When a wafer prober's chuck turns for alignment, 7.5° each way, a part on its worm wheel must mark the middle position for a sensor and end the turn soon after 7.5° if the drive overruns with its peak of 0.78 Nm. It lies on the wheel's flat top around a 28 mm hub, over two M3 threads at 17.5 mm radius, 30° to each side of a line from the axis to a fixed 3 mm stop pin; the pin stands at 28 mm radius and ends 2 mm above the wheel's top. An inductive sensor with an 8 mm square head and 2.5 mm range looks up from 1 mm below that top, at 44.5 mm radius and 7° to one side of the line, and should switch there in the middle position; 150 parts a year are needed, for a room at 18 to 28 °C.

Sensor flag and end stop can be one flat piece, so I cut it by laser from 1.5 mm DC01 steel sheet, deburr it and plate it with zinc against rust.

A finger reaches out to 50 mm radius and spans 7° to each side, so one of its edges lies over the sensor's middle when the chuck is in its middle position. At 44.5 mm radius that edge moves 0.78 mm per degree. The finger is 10.9 mm wide there and covers the 8 mm head.

The stop pin stands in a curved slot 3.6 mm wide. Its ends meet the pin at about 9.6°, 2° beyond the working range. The peak torque presses with 0.78 / 0.028 = 28 N, or about 6 N/mm² on the 3 x 1.5 mm under the pin.

The inner edge follows the hub with 0.3 mm of play, and two 3.2 mm holes lie over the wheel's threads.

The part in FreeCAD (millimetres):

```python
"""Theta vane. Lies on the worm wheel. An edge of its finger passes the home sensor, and the stop pin stands in its slot."""

from math import cos, hypot, radians, sin

import FreeCAD as App
import Part
from FreeCAD import Vector


def polar(radius, *angles, about=Vector(0, 0, 0)):
    return [about + Vector(radius * cos(radians(a)), radius * sin(radians(a)), 0) for a in angles]


SHEET = 1.5
THETA_STOP = 9
WHEEL_HUB = 28
VANE_HOLES = polar(17.5, -30, 30)
STOP_PIN_R = 28
VANE_FINGER = (50, 7)


def arc(radius, start, end, about=Vector(0, 0, 0)):
    return Part.Arc(*polar(radius, start, (start + end) / 2, end, about=about)).toShape()


def plate(edges):
    return Part.Face(Part.Wire(edges)).extrude(Vector(0, 0, SHEET))


def bores(shape, points, d):
    return shape.cut([Part.makeCylinder(d / 2, SHEET, p) for p in points])


# Corners of one side as (radius, angle), from the hub out to the finger
side = []
inner = WHEEL_HUB / 2 + 0.3
for outer, half in ((20.7, 44), (33, 18), VANE_FINGER):
    side += [(inner, half), (outer, half)]
    inner = outer
corners = [(r, -a) for r, a in side] + side[::-1]

outline = []
for (r1, a1), (r2, a2) in zip(corners, corners[1:] + corners[:1]):
    if r1 == r2:
        outline.append(arc(r1, a1, a2))
    else:
        outline.append(Part.LineSegment(polar(r1, a1)[0], polar(r2, a2)[0]).toShape())

vane = plate(outline)
upright = [e for e in vane.Edges if abs(e.CenterOfMass.z - SHEET / 2) < 0.01]
vane = vane.makeFillet(1, [e for e in upright if hypot(e.CenterOfMass.x, e.CenterOfMass.y) > 20])

# Slot for the stop pin
slot_r = 3.6 / 2
low, high = polar(STOP_PIN_R, -THETA_STOP, THETA_STOP)
slot = plate([
    arc(STOP_PIN_R + slot_r, -THETA_STOP, THETA_STOP),
    arc(slot_r, THETA_STOP, THETA_STOP + 180, high),
    arc(STOP_PIN_R - slot_r, THETA_STOP, -THETA_STOP),
    arc(slot_r, 180 - THETA_STOP, 360 - THETA_STOP, low),
])
vane = vane.cut(slot)
vane = bores(vane, VANE_HOLES, 3.2)

result = vane
Part.show(result)
```
